Two steel jaws of a pneumatic gripper slide in this housing, side by side, 23.9 mm wide together and 19.4 mm high. Measured down from the centre of its upper face, which bolts to a 41 x 44 mm cylinder body with M3 threads at (±16.25, ±16), the jaws run on a floor at 24.5 mm, under a separate plate 24.7 mm wide and 5 mm thick, and two 4 mm pins at (1.8, -9) and (-1.8, 9) come down to 28 mm and need locating there. The jaws press on the floor with 784 N in all, plus up to 370 N at each end from long fingers, or 740 N at one if a finger is blocked; the guide must accept grease from below while assembled, indoors in some dust, and we build 1,000 a year.

Steel sliding on bare aluminium would wear it, so the housing is milled from 6061-T6 and hard anodised. The coating builds up 0.02 mm on each face: the 24 mm channel ends at 23.96 mm and leaves the jaws 0.03 mm at each side. The pin seats, reamed to 4.03 mm, would end at 3.99 mm, 0.01 mm too narrow for the 4 mm pins. They are therefore plugged before anodising and stay at 4.03 mm; the pins don't slide in them, so bare aluminium does there.

The channel is open at the top, so it and the pin seats are cut in one set-up. The recess for the plate is 25 mm wide and 0.15 mm deeper than the plate, so the housing seats on the body and not on the plate.

The floor is 7.5 mm thick. It holds blind pin seats 4 mm deep and a central M5 grease port. The loads pull at most 784 + 740 = 1,524 N on four M3 screws; the heads sit 21.5 mm up in the 8.5 mm walls, so 16 mm screws reach. Eight 5 mm blind holes lighten those walls. The channel's ends are chamfered, because the jaws bear there.

The part in build123d (millimetres):

```python
"""Guide housing. Origin at the centre of the lower face, z upward; the upper face is at z = 32."""

from build123d import *

WIDTH, DEPTH = 41, 44
HOUSING_H = 32
CORNER_R = 0.5
EDGE = 0.3  # broken edges and small lead-ins
LEAD = 0.5  # lead-ins of the pin seats
CHANNEL_W, CHANNEL_H, CHANNEL_Z = 24, 19.5, 7.5
FOOT_CHAMFER = 1
CHANNEL_LEAD = 0.4  # gathers the jaws as the housing goes on
REBATE_W, PLATE_PLAY = 25, 0.15
PLATE_T = HOUSING_H - CHANNEL_Z - CHANNEL_H
WALL_HOLE_D, WALL_HOLE_PITCH, WALL_HOLE_COUNT, WALL_HOLE_DEPTH = 5, 6.2, 4, 28  # lighten the walls
GREASE_M = 5
BOLT_X = (WIDTH + CHANNEL_W) / 4
BOLT_Y = 16
BOLT_HOLE_D = 3.4
BOLT_CBORE_D = 6
BOLT_CBORE_DEPTH = 21.5
PIN_SLIP = 0.03  # reamer over size; plug the pin seats before hard anodising, so that they keep it
REAM_STOCK, REAM_RUNOUT = 0.2, 0.6  # the drilled hole is so much narrower and deeper
PIN_D = 4
PIN_X = 1.8
PIN_Y = 9
PIN_SEAT_DEPTH = 4
PLATE_Z = HOUSING_H - PLATE_T
BOLTS = [(sx * BOLT_X, sy * BOLT_Y) for sx, sy in ((1, 1), (-1, 1), (-1, -1), (1, -1))]
PINS = [(PIN_X, -PIN_Y), (-PIN_X, PIN_Y)]
WALL_HOLES = [(side * BOLT_X, (n - (WALL_HOLE_COUNT - 1) / 2) * WALL_HOLE_PITCH) for side in (1, -1) for n in range(WALL_HOLE_COUNT)]
DOWN = (Align.CENTER, Align.CENTER, Align.MAX)


def mouths(points, z=None, facing=(0, 0, 1)):
    """Places for holes in a face that looks along facing."""
    return Locations(*[Plane(p if z is None else (*p, z), z_dir=facing) for p in points])


def plain_hole(d, depth, lead=EDGE):
    """A hole with a 90 degree lead-in."""
    CounterSinkHole(d / 2, d / 2 + lead, depth, counter_sink_angle=90)


def reamed_hole(d, depth, lead=EDGE):
    """A blind reamed hole, with the drilled hole beyond it."""
    plain_hole(d, depth, lead)
    Cylinder((round(d) - REAM_STOCK) / 2, depth + REAM_RUNOUT, align=DOWN, mode=Mode.SUBTRACT)


rebate_z = PLATE_Z - PLATE_PLAY
with BuildPart() as housing:
    with BuildSketch(Plane.XZ) as section:
        Rectangle(WIDTH, HOUSING_H, align=(Align.CENTER, Align.MIN))
        chamfer(section.vertices().group_by(Axis.Y)[0], FOOT_CHAMFER)
        with Locations((0, CHANNEL_Z)):
            Rectangle(CHANNEL_W, HOUSING_H, align=(Align.CENTER, Align.MIN), mode=Mode.SUBTRACT)
        with Locations((0, rebate_z)):
            Rectangle(REBATE_W, HOUSING_H, align=(Align.CENTER, Align.MIN), mode=Mode.SUBTRACT)
        chamfer([v for v in section.vertices().group_by(Axis.Y)[-1] if abs(v.X) < BOLT_X], EDGE)
        chamfer([section.vertices().sort_by_distance((side * CHANNEL_W / 2, rebate_z, 0))[0] for side in (1, -1)], CHANNEL_LEAD)
    extrude(amount=DEPTH / 2, both=True)
    with BuildSketch():
        RectangleRounded(WIDTH, DEPTH, CORNER_R)
    extrude(amount=HOUSING_H, mode=Mode.INTERSECT)

    # The jaws bear at the channel's ends, whose edges are broken
    for side in (1, -1):
        for spread in (0, EDGE):
            with BuildSketch(Plane.XZ.offset(side * (DEPTH / 2 - EDGE + spread))):
                with Locations((0, CHANNEL_Z - spread)):
                    Rectangle(CHANNEL_W + 2 * spread, HOUSING_H, align=(Align.CENTER, Align.MIN))
        loft(mode=Mode.SUBTRACT)

    # Screws from the jaw end, seats of the centring pins, grease port and holes in the walls
    with mouths(BOLTS, 0, (0, 0, -1)):
        CounterBoreHole(BOLT_HOLE_D / 2, BOLT_CBORE_D / 2, BOLT_CBORE_DEPTH, HOUSING_H)
    with mouths(PINS, CHANNEL_Z):
        reamed_hole(PIN_D + PIN_SLIP, PIN_SEAT_DEPTH, LEAD)
    with mouths([(0, 0)], 0, (0, 0, -1)):
        plain_hole(GREASE_M, CHANNEL_Z, EDGE)
    with mouths(WALL_HOLES, HOUSING_H):
        Cylinder(WALL_HOLE_D / 2, WALL_HOLE_DEPTH, align=DOWN, mode=Mode.SUBTRACT)

result = housing.part
```
